Datum: rear face of the kick panel, vehicle centreline, top of the body rails. Distances run rearward.
- Closes the engine bay under a two-person seat and carries that seat.
- Body sides: outer faces at ±570 mm. Four brackets inside them take 4.8 mm tapping screws, at 67 and 472 mm, 18 mm up.
- Cushion: underside 118 mm up, on 3 mm rubber strips 20 mm wide, centred at 97 and 491 mm. It hinges forward on M6 bolts at 49 mm, ±285 and ±315 mm.
- Cross tubes beneath: 40 mm wide at 82 mm, 50 mm wide at 547 mm.
- Two 32 mm backrest legs pass down at 547 mm, ±520 mm.
- Engine parts reach 93 mm up. The fuel cap, 62 mm across, is at 180 mm and 400 mm to the left; it must be reached from above.
- Load: 1,780 N on the cushion, 2.5 times that on bumps.
- Outdoors; 400 a year.

One 3 mm sheet of 5052-H32 does this: laser cut, then bent down at both sides. The skirts are 115 mm high, which brings the top to the strips and keeps the sheet's underside 19 mm above the engine's highest point. The inside bend radius is 4 mm, more than the thickness, so the sheet does not crack.

A 370 x 880 mm opening with 30 mm corners gives access to the fuel cap. It leaves 95 mm of sheet behind and 107 mm in front for the strips and hinges.

The rear strips are the hard case, because they sit 31 mm ahead of the cross tube's face. Half the load at 2.5 times is 2,225 N over 880 mm of strip; at 31 mm that bends the sheet to 52 MPa, which it bears even beside a weld. The front strip lies over its tube.

Screw holes are 5.5 mm in the skirts and 6.5 mm for the hinges. The leg holes are 33 mm, half a millimetre clear all round.

CAD program (OpenSCAD, mm):

```openscad
// Seat deck. x runs forward from the rear axle, y to the left, z up from the ground; the brief's datum is at x = 1107, z = 650.

$fn = 96;
eps = 0.01;

SIDES = [-1, 1]; // right, left

CLEAR = 5.5;
M6_HOLE = 6.5;
BODY_Y = 570;
TOP_Z = 650;
DECK_Z = 765;
SHEET = 3;
BEND = 4; // inside radius
DECK_X = 535;
KICK_X = 1110;
DECK_SCREWS = [for (x = [DECK_X + 100, KICK_X - 70]) [x, TOP_Z + 18]];
HOOP_X = 560;
HOOP_Y = 520;
HOOP = [32, 2];
SEAT_HATCH = [[630, 1000], [-440, 440]];
SEAT_HINGES = [for (s = SIDES) [1030, s * 300]];
LEAF_HOLES = [-45, 28];
HINGE_BOLTS = [for (p = SEAT_HINGES, s = SIDES) [p[0] + LEAF_HOLES[1], p[1] + s * 15]];

length = KICK_X - SHEET - DECK_X;
height = DECK_Z - TOP_Z;

// section across the deck, with its top corners rounded
module section(half_width, h, r) {
    hull() {
        translate([-half_width, 0])
            square([2 * half_width, h - r]);
        for (s = SIDES)
            translate([s * (half_width - r), h - r])
                circle(r = r);
    }
}

// the folded sheet
module deck() {
    translate([DECK_X, 0, TOP_Z])
        rotate([90, 0, 90])
            linear_extrude(length)
                difference() {
                    section(BODY_Y, height, BEND + SHEET);
                    translate([0, -eps])
                        section(BODY_Y - SHEET, height - SHEET + eps, BEND);
                }
}

// the seat hatch
module hatch(r = 30) {
    x = SEAT_HATCH[0];
    y = SEAT_HATCH[1];
    translate([(x[0] + x[1]) / 2, (y[0] + y[1]) / 2, DECK_Z - SHEET - eps])
        linear_extrude(SHEET + 2 * eps)
            offset(r = r)
                square([x[1] - x[0] - 2 * r, y[1] - y[0] - 2 * r], center = true);
}

// screw holes through both sides
module deck_screws() {
    for (p = DECK_SCREWS)
        translate([p[0], 0, p[1]])
            rotate([90, 0, 0])
                cylinder(d = CLEAR, h = 2 * (BODY_Y + 10), center = true);
}

// holes in the top
module top_holes(points, d) {
    for (p = points)
        translate([p[0], p[1], DECK_Z - 10])
            cylinder(d = d, h = 10 + eps);
}

difference() {
    deck();
    hatch();
    deck_screws();
    top_holes(HINGE_BOLTS, M6_HOLE);
    top_holes([for (s = SIDES) [HOOP_X, s * HOOP_Y]], HOOP[0] + 1);
}
```
